- Open-topped body of a plug-in server power supply; carries and earths everything. Datum: rear face x = 0, centreline y = 0 (right positive, seen from the front), underside z = 0. Front face x = 153.
- Bay 83.5 × 41.5 mm; the cover needs 0.84 mm each side. Its rear tabs, y −33.4 to −10.6 and 3.2 to 8, hang down to z 37.8; its right edge is open at x 14 to 30 and from 120 forward; over the fan its top is cut away, from x 130.9 forward and from y −1.5 to the right.
- Circuit board 5 mm up, on self-clinching M3 standoffs in 4.2 holes at (8, ±33.5), (124, ±33.5), (71, −14).
- Front (y, z): fan 40 × 20, holes 32 apart, at (19, 21), its upper two taking 80 N of handle pull; snap-in inlet for 0.8 sheet, 20 × 27.4, at (−27, 17.3); lamp 4.8 at (−7, 33.5); earth screw (−27, 37); retaining ferrule 5 at (46, 26.5), 80 N against the cage at x = 151.4.
- Rear: connector bracket on the outside, M3 at (±27.5, 11), taking 80 N of plugging force, its ears y 21.5 to 33.5 on both sides, up to z 16.5; 2.5 l/s of air; ready-soldered wires between y −34 and −10, above z 19.
- Cover screws M3, z 23.6: x 7 both sides, 146 left, 112 right.
- No welding; 20,000 yearly.

The snap-in inlet wants 0.8 mm sheet, so the whole tray is 0.76 mm DC01 steel from a progressive die, its side walls folded last. Nickel plating covers the cut edges and keeps the earth path conducting.

The retaining screw sits 5.34 mm outside the side wall. At 80 N a single leaf 19 mm wide would see 234 MPa, too much for soft DC01. As nothing can be welded, the right wall turns out behind the front wall to double the ear: 117 MPa. Above and below, the same wall turns in as the fan's seat, so the handle also pulls on two sheets.

The fan guard is pierced in the front wall. At the rear, 78 hexagons of 3.4 mm admit the air. The wire window is open at the top, because the wires arrive soldered at both ends; its sill and one side are turned in, so wires bear on a bend instead of a cut edge.

Screw threads are in drawn collars 1.66 mm long, three turns of M3 where flat sheet gives one and a half.

The model, in FreeCAD:

```python
"""Tray."""

import FreeCAD as App
import Part
from FreeCAD import Vector
from math import sin, sqrt, tan

L, W, H = 153, 83, 41
T, R = 0.76, 0.6  # sheet, inside radius of its bends
B = T + R  # what a bend takes of each leg
GAP, PLAY = 0.08, 0.3  # between sheets that lap and spring, and beside a cut edge
SIDE = W / 2 - T - GAP  # outside of the tray's side walls
FRONT = L - T  # inside of the front wall
FLANGE, LIP_Z = 12, 9  # the end walls' side flanges, and the low lip under them
SLOT_X, SKIRT_END = (14, 30), 120  # where the wall on the fan's side shows through the cover
REAR_TAB = (3.2, 8)
WIRE_TAB = (-33.4, -10.6)
TAB_Z, RELIEF = 37.8, 1.2
NOTCH_X, NOTCH_Z = (129.7, 131.2), 39.5  # in that wall's top edge, behind the fan
WINDOW_Z = 19  # sill of the wire window
SILL_Y, JAMB_Z, TURN_AT, TURN_IN = (-29, -16), (24, 37), 2, 2.5  # its edges are turned in where the wires bear
HEX, HEX_PITCH, HEX_Y, HEX_Z, HEX_ROWS = 3.4, 4.2, 28.5, 34.9, 9  # honeycomb; its first hole
SPARE_HOLES = [(36.2, 27), (36.2, 10)]
COVER_SCREW_Z = 23.6
COVER_SCREWS = [(7, -1), (L - 7, -1), (7, 1), (112, 1)]  # x and side
COLLAR_H = 0.9
M3 = 3
M3_CLEAR = 3.4
M3_BOARD = 3.2
FAN = 40
FAN_HOLES = 32
FAN_SCREW_CLEAR = 4.5
FAN_Y, FAN_Z = 19, H - FAN / 2
FAN_X = FRONT - GAP - T  # the fan's front face
GUARD_R, GUARD_HUB, GUARD_EYE, SPOKE = 18, 11.7, 6.7, 2.2
INLET_Y = -27
INLET_Z = 17.3
INLET_CUT = (20, 27.4)
EARTH_Z = 37
LED_Y = -7
LED_Z = 33.5
LED_HOLE = 4.8
EAR_Y, EAR_Z, EAR_W = 46, 26.5, 9
EAR_ROOT = 12  # the ear flares down to this height
EAR_TOP = EAR_Z + EAR_W / 2
EAR_HOLE = 5
FLARE_D = 6
POST_Z = FAN_Z + FAN_HOLES / 2
POST_Y = [FAN_Y - FAN_HOLES / 2, FAN_Y + FAN_HOLES / 2]
EDGE_W = 67
BRACKET_EAR = 12
BRACKET_TOP = 16.5
BRACKET_SCREWS = [(-27.5, 11), (27.5, 11)]
STANDOFF_D = 4.2
MAIN_SCREWS = [(8, -33.5), (8, 33.5), (124, -33.5), (124, 33.5), (71, -14)]


def across(x, *corners):
    """A face at x from its corners' y and z; a third number rounds the corner."""
    return outline(*[(x, *c) for c in corners])


def along(y, *corners):
    """A face at y from its corners' x and z; a third number rounds the corner."""
    return outline(*[(c[0], y, *c[1:]) for c in corners])


def outline(*corners):
    """A flat face from its corners; a fourth number rounds the corner."""
    points = [Vector(*c[:3]) for c in corners]
    curves = []
    for k, corner in enumerate(corners):
        point, radius = points[k], corner[3] if len(corner) == 4 else 0
        if not radius:
            curves.append((point,))
            continue
        back = (points[k - 1] - point).normalize()
        ahead = (points[(k + 1) % len(points)] - point).normalize()
        half = back.getAngle(ahead) / 2
        start = point + back * (radius / tan(half))
        middle = point + (back + ahead).normalize() * (radius / sin(half) - radius)
        stop = point + ahead * (radius / tan(half))
        curves.append((start, middle, stop))
    edges = []
    for k, curve in enumerate(curves):
        last = curves[k - 1][-1]
        # the two arcs of a round end meet without a line
        if last.distanceToPoint(curve[0]) > 1e-6:
            edges.append(Part.LineSegment(last, curve[0]).toShape())
        if len(curve) == 3:
            edges.append(Part.Arc(*curve).toShape())
    return Part.Face(Part.Wire(edges))


def bend(start, end, leg_a, leg_b):
    """A square bend along the outer corner from start to end; the legs leave it along leg_a and leg_b."""
    a, b, run = Vector(*leg_a), Vector(*leg_b), Vector(*end) - Vector(*start)
    axis, mid = Vector(*start) + (a + b) * B, (a + b) * sqrt(0.5)
    edges = [
        Part.LineSegment(axis - a * R, axis - a * B),
        Part.Arc(axis - a * B, axis - mid * B, axis - b * B),
        Part.LineSegment(axis - b * B, axis - b * R),
        Part.Arc(axis - b * R, axis - mid * R, axis - a * R),
    ]
    return Part.Face(Part.Wire([e.toShape() for e in edges])).extrude(run)


def drill(x, y, z, d):
    """A cylinder through a sheet that lies across x."""
    return Part.makeCylinder(d / 2, T, Vector(x, y, z), Vector(1, 0, 0))


def honeycomb():
    """Middles of the rear wall's vents, without those whose middle lies behind the bracket's ear."""
    holes = [(HEX_Y - HEX_PITCH * (k - row % 2 / 2), HEX_Z - row * HEX_PITCH * sqrt(3) / 2) for row in range(HEX_ROWS) for k in range(9 + row % 2)]
    return [(y, z) for y, z in holes if y < EDGE_W / 2 - BRACKET_EAR or z > BRACKET_TOP]


floor, wall, end = SIDE - B, H - B, SIDE - B - RELIEF  # half the flat floor, top of the side walls, half an end wall's bend
x0, x1, low = B + RELIEF, L - B - RELIEF, B + RELIEF
flange_z, turn = (LIP_Z + RELIEF, wall), FRONT - GAP - B
collars = [(Vector(x, side * SIDE, COVER_SCREW_Z), Vector(0, -side, 0)) for x, side in COVER_SCREWS] + [(Vector(0, y, z), Vector(1, 0, 0)) for y, z in BRACKET_SCREWS]
through = Vector(T, 0, 0)

base = Part.makeBox(L - 2 * B, 2 * floor, T, Vector(B, -floor, 0))
parts = [base.cut([Part.makeCylinder(STANDOFF_D / 2, T, Vector(x, y, 0)) for x, y in MAIN_SCREWS])]

# Rear wall: honeycomb, wire window, a notch for the cover's tab, and a flange on each side
top, (w0, w1), (n0, n1) = H - T, (WIRE_TAB[0] - 0.6, WIRE_TAB[1] + 0.6), (REAR_TAB[0] - PLAY, REAR_TAB[1] + PLAY)
(s0, s1), (j0, j1), sill, jamb = SILL_Y, JAMB_Z, WINDOW_Z + TURN_AT, w1 - TURN_AT
window = [(w1, j1, 0.4), (jamb + B, j1), (jamb + B, j0), (w1, j0, 0.4), (w1, WINDOW_Z, 4), (s1, WINDOW_Z, 0.4), (s1, sill - B), (s0, sill - B), (s0, WINDOW_Z, 0.4), (w0, WINDOW_Z, 4)]
rear_wall = across(0, (-end, B), (end, B), (end, low, 0.5), (floor, low), (floor, top, 0.5), (n1, top, 0.5), (n1, TAB_Z - PLAY, 0.4), (n0, TAB_Z - PLAY, 0.4), (n0, top, 0.5),
                   (w1, top, 0.5), *window, (w0, top, 0.5), (-floor, top, 0.5), (-floor, low), (-end, low, 0.5)).extrude(through)
a, c = HEX / 2, HEX / sqrt(3)
vents = [
    across(0, (y, z + c), (y + a, z + c / 2), (y + a, z - c / 2), (y, z - c), (y - a, z - c / 2), (y - a, z + c / 2)).extrude(through)
    for y, z in honeycomb()
]
parts.append(rear_wall.cut(vents + [drill(0, y, z, M3_BOARD) for y, z in SPARE_HOLES]))
parts.append(bend((0, -end, 0), (0, end, 0), (1, 0, 0), (0, 0, 1)))
parts.append(outline((B, s0, sill), (TURN_IN, s0, sill, 0.5), (TURN_IN, s1, sill, 0.5), (B, s1, sill)).extrude(Vector(0, 0, -T)))
parts.append(along(jamb, (B, j0), (TURN_IN, j0, 0.5), (TURN_IN, j1, 0.5), (B, j1)).extrude(Vector(0, T, 0)))
parts.append(bend((0, s0, sill), (0, s1, sill), (1, 0, 0), (0, 0, -1)))
parts.append(bend((0, jamb, j0), (0, jamb, j1), (1, 0, 0), (0, 1, 0)))

# Front wall: fan guard, inlet, lamp, earth screw, and the ear of the retaining screw
ear = [(SIDE + R, EAR_ROOT), (EAR_Y + EAR_W / 2, EAR_TOP - EAR_W + 2, 2), (EAR_Y + EAR_W / 2, EAR_TOP, 2)]
front_wall = across(FRONT, (-end, B), (end, B), (end, low, 0.5), (SIDE, low, 0.5), (SIDE, EAR_ROOT, 0.5), *ear,
                    (SIDE, EAR_TOP, 0.5), (SIDE, H, 0.5), (-floor, H, 0.5), (-floor, low), (-end, low, 0.5)).extrude(through)
holes = [(FAN_Y, FAN_Z, 2 * GUARD_EYE), (INLET_Y, EARTH_Z, M3_BOARD), (LED_Y, LED_Z, LED_HOLE), (EAR_Y, EAR_Z, EAR_HOLE)]
for y in POST_Y:
    holes += [(y, POST_Z, M3_CLEAR), (y, POST_Z - FAN_HOLES, FAN_SCREW_CLEAR)]
guard = drill(FRONT, FAN_Y, FAN_Z, 2 * GUARD_R).cut(drill(FRONT, FAN_Y, FAN_Z, 2 * GUARD_HUB))
for width, height in ((FAN, SPOKE), (SPOKE, FAN)):
    guard = guard.cut(Part.makeBox(T, width, height, Vector(FRONT, FAN_Y - width / 2, FAN_Z - height / 2)))
guard = guard.makeFillet(0.6, [e for e in guard.Edges if e.BoundBox.XLength > T / 2])
guard.rotate(Vector(0, FAN_Y, FAN_Z), Vector(1, 0, 0), 45)
(y0, y1), (z0, z1) = [(m - d / 2, m + d / 2) for m, d in zip((INLET_Y, INLET_Z), INLET_CUT)]
inlet = across(FRONT, (y0, z0, 0.5), (y1, z0, 0.5), (y1, z1, 0.5), (y0, z1, 0.5)).extrude(through)
parts.append(front_wall.cut([drill(FRONT, *hole) for hole in holes]).cut(guard).cut(inlet))
parts.append(bend((L, -end, 0), (L, end, 0), (-1, 0, 0), (0, 0, 1)))

# Flanges of the end walls take the cover's screws
for x, way, side in ((0, 1, -1), (0, 1, 1), (L, -1, -1)):
    flange = along(side * SIDE, (x + way * B, flange_z[0]), (x + way * FLANGE, flange_z[0], 1), (x + way * FLANGE, flange_z[1], 1), (x + way * B, flange_z[1]))
    parts.append(flange.extrude(Vector(0, -side * T, 0)))
    parts.append(bend((x, side * SIDE, flange_z[0]), (x, side * SIDE, flange_z[1]), (way, 0, 0), (0, -side, 0)))

# Side walls; on the fan's side the wall rises flush with the cover in two places
step = FLANGE + 0.5
rear = [(step, wall, 0.5), (step, LIP_Z, 0.5), (x0, LIP_Z, 1), (x0, B), (x1, B)]
parts.append(along(-SIDE, *rear, (x1, LIP_Z, 1), (L - step, LIP_Z, 0.5), (L - step, wall, 0.5)).extrude(Vector(0, T, 0)))
notch = [(NOTCH_X[1], H, 0.5), (NOTCH_X[1], NOTCH_Z, 0.6), (NOTCH_X[0], NOTCH_Z, 0.6), (NOTCH_X[0], H, 0.5)]
rises = [(SKIRT_END + 1, H, 0.5), (SKIRT_END + 1, wall, 0.5), (SLOT_X[1] - 0.5, wall, 0.5), (SLOT_X[1] - 0.5, H, 0.5), (SLOT_X[0] + 0.5, H, 0.5), (SLOT_X[0] + 0.5, wall, 0.5)]
below, above = EAR_ROOT - RELIEF, EAR_TOP + RELIEF
reliefs = []
for z0, z1 in ((below, EAR_ROOT), (EAR_TOP, above)):
    reliefs += [(turn, z0), (turn - RELIEF, z0, RELIEF / 2), (turn - RELIEF, z1, RELIEF / 2), (turn, z1)]
parts.append(along(SIDE, *rear, (x1, low), (turn, low), *reliefs, (turn, H), *notch, *rises).extrude(Vector(0, -T, 0)))
for side in (-1, 1):
    parts.append(bend((x0, side * SIDE, 0), (x1, side * SIDE, 0), (0, -side, 0), (0, 0, 1)))

# That wall turns in behind the front wall as the fan's seat, and between its two parts turns out to double the ear
foot = FAN_Y - FAN / 2
seat = across(FAN_X, (floor, low), (floor, H), (foot, H, 0.5), (foot, POST_Z + 1, 1), (foot - 2.5, POST_Z - 2, 1), (foot - 2.5, low, 1)).extrude(through)
seat = seat.cut(drill(FAN_X, FAN_Y, FAN_Z, 2 * GUARD_R))
seat = seat.cut(Part.makeBox(T, 2 * GUARD_HUB + 1, FAN / 2, Vector(FAN_X, FAN_Y - GUARD_HUB - 0.5, low - FAN / 4)))
# the lower screws pass through open slots
r = FAN_SCREW_CLEAR / 2
slot_top = POST_Z - FAN_HOLES + r
for y in POST_Y:
    seat = seat.cut(across(FAN_X, (y - r, 0), (y + r, 0), (y + r, slot_top, r), (y - r, slot_top, r)).extrude(through))
    seat = seat.cut(drill(FAN_X, y, POST_Z, M3_CLEAR))
seat = seat.cut(Part.makeBox(T, SIDE - FAN_Y, above - below, Vector(FAN_X, FAN_Y, below)))
parts.append(seat)
for z0, z1 in ((low, below), (above, H)):
    parts.append(bend((FAN_X + T, SIDE, z0), (FAN_X + T, SIDE, z1), (-1, 0, 0), (0, -1, 0)))
inner_ear = across(FAN_X, *ear, (SIDE + R, EAR_TOP)).extrude(through)
inner_ear = inner_ear.cut(drill(FAN_X, EAR_Y, EAR_Z, EAR_HOLE))
inner_ear = inner_ear.cut(Part.makeCone(FLARE_D / 2, 0, FLARE_D / 2, Vector(FAN_X, EAR_Y, EAR_Z), Vector(1, 0, 0)))
parts.append(inner_ear)
parts.append(bend((FAN_X + T, SIDE - T, EAR_ROOT), (FAN_X + T, SIDE - T, EAR_TOP), (-1, 0, 0), (0, 1, 0)))

parts += [Part.makeCylinder((M3 + T) / 2, T + COLLAR_H, *collar) for collar in collars]
tray = parts[0].multiFuse(parts[1:])
tray = tray.cut([Part.makeCylinder(M3 / 2, T + COLLAR_H, *collar) for collar in collars])

result = tray.removeSplitter()
Part.show(result)
```
